A hand pump's lever needs a fulcrum that can give way sideways, so that the plunger it drives runs straight. The link provides it: its lower end is pinned to the pump body and its upper end to the lever.

From the lower pin's axis:

- Both pins are 9.94 mm in diameter and horizontal. The upper one is 136 mm away.
- Both ends sit in slots 12.5 mm wide.
- The lower slot has an end wall 19 mm beside the pin, on the plunger's side. Its rounded floor comes up to 14 mm below the pin near the slot's sides.
- The link swings from 1° away from the plunger to 6° towards it.

The load is a pull. With 450 N on the handle at 993 mm, and the plunger 60 mm from the fulcrum, it is 450 x (993 - 60)/60 = 7.0 kN, repeated at every stroke. The pivots are greased monthly, in dusty sheds at 0 to 40 °C. We build 200 pumps a year, with one link each.

A straight pull between two pins calls for a flat bar with round ends. I cut the outline by laser from 12 mm S235 plate, then drill and ream both holes to 10 mm in one jig, which keeps them parallel and 136 mm apart.

The thickness leaves 0.25 mm a side in the slots, so the link swings freely but can't twist. Each pin bears with 7,000/(10 x 12) = 58 MPa.

The width is 25 mm. Beside a hole 15 mm of it is left, and the pull there gives 7,000/(15 x 12) = 39 MPa, low enough for mild steel under repeated load. The ends are rounded about the pins at 12.5 mm. That clears the slot's floor by 1.5 mm at any angle. On the plunger's side the end wall stays more than 5 mm away, even with the link leaning 6°.

The part in FreeCAD (millimetres):

```python
"""Link."""

import FreeCAD as App
import Part
from FreeCAD import Vector

LINK_W = 25
LINK_L = 136
LINK_T = 12
PIVOT_D = 10

LINK_HOLES = [
    Part.makeCylinder(PIVOT_D / 2, LINK_T + 3, Vector(0, y, LINK_T), Vector(0, 0, -1))
    for y in (0, LINK_L)
]

r = LINK_W / 2
outline = Part.Wire([
    Part.LineSegment(Vector(r, 0, 0), Vector(r, LINK_L, 0)).toShape(),
    Part.Arc(Vector(r, LINK_L, 0), Vector(0, LINK_L + r, 0), Vector(-r, LINK_L, 0)).toShape(),
    Part.LineSegment(Vector(-r, LINK_L, 0), Vector(-r, 0, 0)).toShape(),
    Part.Arc(Vector(-r, 0, 0), Vector(0, -r, 0), Vector(r, 0, 0)).toShape(),
])
link = Part.Face(outline).extrude(Vector(0, 0, LINK_T))
link = link.cut(LINK_HOLES)

result = link
Part.show(result)
```
